This is one of three gripping jaws in a small drill chuck, and we need 4,000 a year of this one. Datum: the chuck's nose face, jaws shut, distances rearward.

The jaw slides in a 5.5 mm bore at 14° to the chuck's axis, its centreline 2.41 mm off axis at the nose. Shut, it meets its two neighbours, 120° away, and its tip stands 12.5 mm in front of the nose. It must grip shanks from 0.5 to 6.35 mm, parallel to the axis.

A nut between 16.15 and 23 drives it. The nut's conical right-hand buttress thread has 1.25 mm pitch and a pitch radius of 8.24 mm at 16.15, growing rearward at 14°. Its load flanks are square to the axis, at 16.25 and every 1.25 mm behind in this jaw's plane. Its other flanks are at 45°, its crests 0.22 mm inside the pitch cone and its roots 0.55 mm outside. The nut's front face is the only opening stop.

Thrust is 1,430 N, pressing 2,630 N on the tool. Lightly greased; chips about.

Hard drill shanks and a sliding thread both wear this jaw, so it is 100Cr6 rod, milled soft, hardened to about 58 HRC and then ground on the round, land and flanks.

The round is 5.45 mm, 0.05 mm under its bore. The gripping land lies 0.2 mm from the chuck's axis, so three jaws shut to 0.4 mm and can hold a 0.5 mm drill. It is parallel to the axis and nearly 15 mm long. Flanks at 120° let the three jaws close against each other.

The teeth, at 1.25 mm pitch, keep the nut engaged over the whole stroke, with 0.06 mm free at the load flanks when shut. With the clearance at the 45° flanks, the backlash is about 0.2 mm along the chuck's axis. A conical thread's radius changes along its length, so every tooth is curved like the nut's smallest turn and clears the larger ones.

A flat shoulder at 3.75 mm meets the nut's face after 12.4 mm of travel. The land is then 3.29 mm from the axis, enough for 6.35 mm shanks.

The part in OpenSCAD (millimetres):

```openscad
// Jaw A.

$fn = 96;

NOSE_D = 20;
BODY_BACK = 37;
GAP = 0.2;
SLANT = 14;
JAW_OUT = 12.5;
TIP_R = 2.1;
JAW_D = 5.45;
JAW_LENGTH = 37;
LAND_R = 0.2;  // the lands shut to 0.4, so that they grip 0.5
FLANK_ANGLE = 120;
STROKE = 12.4;  // along the chuck's axis: opens past 6.5
PITCH = 1.25;
BACKLASH = 0.06;
JAW_TEETH = 16;
THREAD_SINK = 1;  // pitch cone under the jaws' backs, crest and root from it
CREST = 0.22;
ROOT = 0.55;
NUT_FRONT = 16.15;
TAPER = tan(SLANT);
JAW_SHOULDER = NUT_FRONT - STROKE;
TOOTH_HEIGHT = ROOT + CREST + PITCH * TAPER;
JAW_AXIS = [TIP_R - JAW_D / 2 / cos(SLANT), 0, -JAW_OUT];

// Radius of the cone on which the jaws' round backs lie.
function back_r(z) = TIP_R + (z + JAW_OUT) * TAPER;

function pitch_r(z) = back_r(z) - THREAD_SINK;

function lead_angle() = atan(PITCH / (2 * PI * pitch_r(NUT_FRONT)));

// Every groove of a jaw is curved like the nut's smallest turn.
function groove_centre(z) = [(z - NUT_FRONT) * TAPER, 0, z];

// The thread of jaw 0, 1 or 2; each jaw's lies a third of a pitch further forward.
function tooth_centres(number) =
    let (first = JAW_SHOULDER + PITCH - BACKLASH - number * PITCH / 3)
    [for (k = [0 : JAW_TEETH - 1]) groove_centre(first + k * PITCH)];

number = 0;

spread = tan(FLANK_ANGLE / 2);
root_r = pitch_r(NUT_FRONT) - ROOT;

module groove() {
    rotate([lead_angle(), 0, 0])
        rotate([0, 0, -90])
            rotate_extrude(angle = 180)
                polygon([
                    [root_r, 0],
                    [root_r + JAW_D, 0],
                    [root_r + JAW_D, PITCH + GAP],
                    [root_r + TOOTH_HEIGHT, PITCH + GAP],
                    [root_r + TOOTH_HEIGHT, TOOTH_HEIGHT],
                ]);
}

// tip, gripping land and flanks
module wedge() {
    translate([0, 0, -JAW_OUT])
        linear_extrude(JAW_OUT + BODY_BACK)
            polygon([
                [LAND_R, LAND_R * spread],
                [LAND_R, -LAND_R * spread],
                [NOSE_D, -NOSE_D * spread],
                [NOSE_D, NOSE_D * spread],
            ]);
}

module rod() {
    intersection() {
        translate(JAW_AXIS)
            rotate([0, SLANT, 0])
                translate([0, 0, -JAW_D])
                    cylinder(d = JAW_D, h = JAW_LENGTH + JAW_D);
        wedge();
    }
}

// flat stop against the nut's face
module stop() {
    translate(groove_centre(JAW_SHOULDER))
        rotate_extrude()
            polygon([
                [root_r, 0],
                [root_r + JAW_D, 0],
                [root_r + JAW_D, JAW_D],
            ]);
}

difference() {
    rod();

    for (centre = tooth_centres(number))
        translate(centre)
            groove();

    stop();
}
```
